Behind a service opening in the side of a stainless pump cabinet, something must hold a removable flush cover while leaving the way in clear for a fitter's hands. The opening is 630 mm wide and 430 mm high in a 2 mm wall; the cover, also 2 mm thick and about 4.3 kg, takes M4 screws at these places from the opening's middle (across/up): -255, 0 and 255 at both -200 and 200 mm, and -300 and 300 at both 0 and 190 mm. Inside the wall, a floor pan's rim ends 231 mm below the middle, and a bracket 180 mm to one side has a sloping edge that leaves the wall 230 mm above the middle and comes down to 190 mm at 40 mm inward; on the other side the wall's sheet ends 324 mm from the middle, where it is butt welded to the back wall's folded edge; the bay is dry, solvent vapour may reach it, and 60 are needed a year.

What is wanted is a ledge with threads, set back by the cover's thickness. A flat ring welded to the back of the wall gives that without a fold. I laser cut it from 3 mm 304, then drill and tap it.

- **Outside, 640 × 450 mm:** for the weld it laps 10 mm past the opening at top and bottom, but only 5 mm at each end. A lap of 10 mm there would be too far at the end away from the bracket: 650 / 2 = 325 mm runs 1 mm past the wall's sheet, over its butt seam, and leaves no wall for a fillet. With 640 / 2 = 320 mm, 4 mm of wall are left beside the seam. Its top edge clears the sloping bracket by 1.4 mm, and its lower edge clears the floor pan by 6 mm.
- **Inside, 574 × 374 mm:** the ledge is 28 mm wide. Each row of screws runs 13 mm from the free edge and 15 mm from the opening's edge.
- **Thickness:** 3 mm gives an M4 thread 3 / 0.7 = 4.3 turns; 2 mm would give fewer than three. With threads in the ring, nobody has to hold nuts inside the cabinet.

The part in OpenSCAD (millimetres):

```openscad
// Side frame.

$fn = 96;

PLATE = 3;
HATCH_W = 630;
HATCH_H = 430;
HATCH_LIP = 28;
HATCH_SCREWS = [
    for (dy = [-255, 0, 255], dz = [-200, 200]) [dy, dz],
    for (dy = [-300, 300], dz = [0, 190]) [dy, dz]
];
eps = 0.01;

w = HATCH_W - 2 * HATCH_LIP;
h = HATCH_H - 2 * HATCH_LIP;
lap = HATCH_LIP + 10;  // top and bottom
end_lap = HATCH_LIP + 5;  // leaves wall for the weld beside the butt seam
t = PLATE;
r = 8;
screws = HATCH_SCREWS;
hole = 4;

module rounded_rectangle(width, height, radius) {
    offset(r = radius)
        square([width - 2 * radius, height - 2 * radius], center = true);
}

// Upright holes from z downward.
module holes(d, places, z, depth) {
    for (p = places)
        translate([p[0], p[1], z - depth - eps])
            cylinder(d = d, h = depth + 2 * eps);
}

difference() {
    linear_extrude(height = t)
        difference() {
            rounded_rectangle(w + 2 * end_lap, h + 2 * lap, r);
            rounded_rectangle(w, h, r);
        }
    holes(hole, screws, t, t);
}
```
